A disinfection robot's round column has a lamp bay in front and another behind. Each needs a liner that closes the column's opening behind the tubes.

Datum: the column's axis, at the tubes' mid-height.
- Column: 132 mm radius; opening about 150 mm wide and 936 high, its raw edges to be hidden
- Three upright UV-C tubes, 26 mm thick, 894.6 long, side by side in a plane 92 mm from the axis, 44 apart
- Lamp holders, 22 mm wide and 8 thick, come from inside at heights ±452
- Three hexagonal pillars, 14 mm across flats, at heights 0 and ±395: shoulders 70 mm from the axis, necks 8 mm thick and 2.7 long
- A flat reflector, 118 × 880 mm, is screwed onto the necks and keeps the liner in place
- Plastic may grow 0.7 mm each way from mid-height
- Strong UV-C, wiping
- 600 a year

This is a shallow tub almost a metre long. At 600 a year I vacuum form it in ABS over a plug, rout it, and paint it against UV.

The mean wall is 2.5 mm. The tub's floor lies on the pillars' shoulders, so its front is 72.5 mm from the axis, 6.5 mm behind the tubes. It is 125 × 923 mm, which takes the reflector and all six holders. The sides lean 3° to leave the plug.

A flange follows the column, 0.2 mm off its skin. At 158 × 942 mm it covers the opening's edges by about 4 mm at the sides and 3 at the ends. Over 385 mm of its height it widens to 186.

The necks are 2.7 mm long, so the reflector holds a floor of 2.5 without clamping it. But 2.5 is only the mean. The formed area is about 1.6 times the outline's, which takes 4 mm sheet, and over a plug the floor keeps most of that, likely over 3 mm. I draw it at 3, and the rest at the mean, though a floor of 3 leaves only about 2 mm for the rest. A plain floor of 3 would stand 0.3 mm past the necks, so it would be clamped and couldn't grow. The floor's back therefore has a round seat, 20 mm across, at each pillar, routed to leave 2.5 mm. The middle hole, 8.4 mm, locates it. The outer two are slots with 1.5 mm of travel each way, twice the expected growth. The seats clear the pillars' corners by 1.9 mm, so they don't stop it sooner. The holders pass through slots of 27 × 12 mm.

The model, in build123d:

```python
"""Bay frame. A tub whose flange lies on the column and covers the edges of its opening.
The front is -y. Heights are measured from the ground, so the tubes' mid-height is z = 973."""

import math
from functools import cache
from build123d import *

SIDES = (1, -1)
FORM_R = 4
COLUMN_R = 132
SHELL_SLIP = 1.5
TUBE_L = 894.6
TUBE_Z = 973
BAY_TUBE_PITCH = 44
HOLDER_T = 8
HOLDER_GAP = 0.5
HOLDER_Z = TUBE_L / 2 + HOLDER_GAP  # from the tubes' middle to the holders' faces
FRAME_T, FRAME_W, FRAME_L, FRAME_R = 2.5, 158, 942, 32
WING_W, WING_L, WING_Z, WING_SLOPE, WING_R = 186, 385, 1016, 12, 9
BAY_Y, BAY_W, BAY_L, BAY_R, BAY_DRAFT = 72.5, 125, 923, 20, 3  # its floor
FLOOR_T, SPOT_D = 3, 20  # the floor stays thicker than the mean wall; its seats on the pillars are routed to leave FRAME_T
HOLDER_SLOT = (27, 12)
SHELL_SCREW_Z = (TUBE_Z - 395, TUBE_Z, TUBE_Z + 395)  # behind the tubes
PILLAR_NECK = 8
NECK_PLAY = 0.4


def tan(degrees):
    return math.tan(math.radians(degrees))


def holder_slots(tubes):
    """Where the lamp holders pass through the floor of a recess or bay: across, and height."""
    return [((k - (tubes - 1) / 2) * BAY_TUBE_PITCH, TUBE_Z + s * (HOLDER_Z + HOLDER_T / 2)) for s in SIDES for k in range(tubes)]


def shell_screw_holes():
    """The middle pillar locates a cover; the outer ones let it grow."""
    with BuildSketch() as sketch:
        with Locations((0, TUBE_Z)):
            Circle((PILLAR_NECK + NECK_PLAY) / 2)
        with Locations(*[(0, z) for z in SHELL_SCREW_Z[::2]]):
            SlotCenterToCenter(2 * SHELL_SLIP, PILLAR_NECK + NECK_PLAY, rotation=90)
    return sketch.sketch


def floor_cuts(tubes):
    with BuildSketch() as sketch:
        with Locations(*holder_slots(tubes)):
            SlotOverall(*HOLDER_SLOT)
        add(shell_screw_holes())
    return sketch.sketch


def pillar_seats():
    """Spot faces behind the floor."""
    with BuildSketch() as seats:
        with Locations(*[(0, z) for z in SHELL_SCREW_Z]):
            Circle(SPOT_D / 2)
    return seats.sketch


def frame_outline():
    with BuildSketch() as sketch:
        with Locations((0, TUBE_Z)):
            RectangleRounded(FRAME_W, FRAME_L, FRAME_R)
        tip, root = (WING_W / 2, WING_L / 2), (FRAME_W / 2, WING_L / 2 + WING_SLOPE)
        Polygon(*[(x * u, WING_Z + y * v) for x, y in ((1, 1), (-1, 1), (-1, -1), (1, -1)) for u, v in (tip, root)[:: x * y]], align=None)
        fillet(sketch.vertices().filter_by(lambda v: abs(v.Y - WING_Z) < WING_L / 2 + WING_SLOPE + 1), WING_R)
    return sketch.sketch


@cache
def bay_form(inset=0, deeper=0):
    """The column as the front bay frame's outer face shapes it, drawn in by inset; deeper: how much further in the floor lies."""
    depth = COLUMN_R + 10 - BAY_Y + inset
    grow = 2 * inset * tan(45 - BAY_DRAFT / 2) + 2 * depth * tan(BAY_DRAFT)
    with BuildPart() as plug:
        with BuildSketch(Plane((0, -COLUMN_R - 10, 0), (-1, 0, 0), (0, 1, 0))):
            with Locations((0, TUBE_Z)):
                RectangleRounded(BAY_W + grow, BAY_L + grow, BAY_R + grow / 2)
        extrude(amount=depth + deeper, taper=BAY_DRAFT)
        fillet(plug.edges().group_by(Axis.Y)[-1], 3 + inset)
    with BuildPart() as form:
        with Locations((0, 0, TUBE_Z)):
            Cylinder(COLUMN_R + FRAME_T + 0.2 - inset, FRAME_L + 60, rotation=(0, 0, 90))
        add(plug.part, mode=Mode.SUBTRACT)
        barrel = form.faces().sort_by(SortBy.AREA)[-1]
        fillet(barrel.inner_wires()[0].edges(), FORM_R - inset)
    return form.part


with BuildPart() as frame:
    add(bay_form())
    add(bay_form(FRAME_T, FLOOR_T - FRAME_T), mode=Mode.SUBTRACT)
    extrude(Plane.XZ * frame_outline(), amount=COLUMN_R + 10, dir=(0, -1, 0), mode=Mode.INTERSECT)
    extrude(Plane.XZ * floor_cuts(3), amount=COLUMN_R, dir=(0, -1, 0), mode=Mode.SUBTRACT)
    extrude(Plane.XZ * pillar_seats(), amount=BAY_Y - FRAME_T, dir=(0, -1, 0), mode=Mode.SUBTRACT)

result = frame.part
```
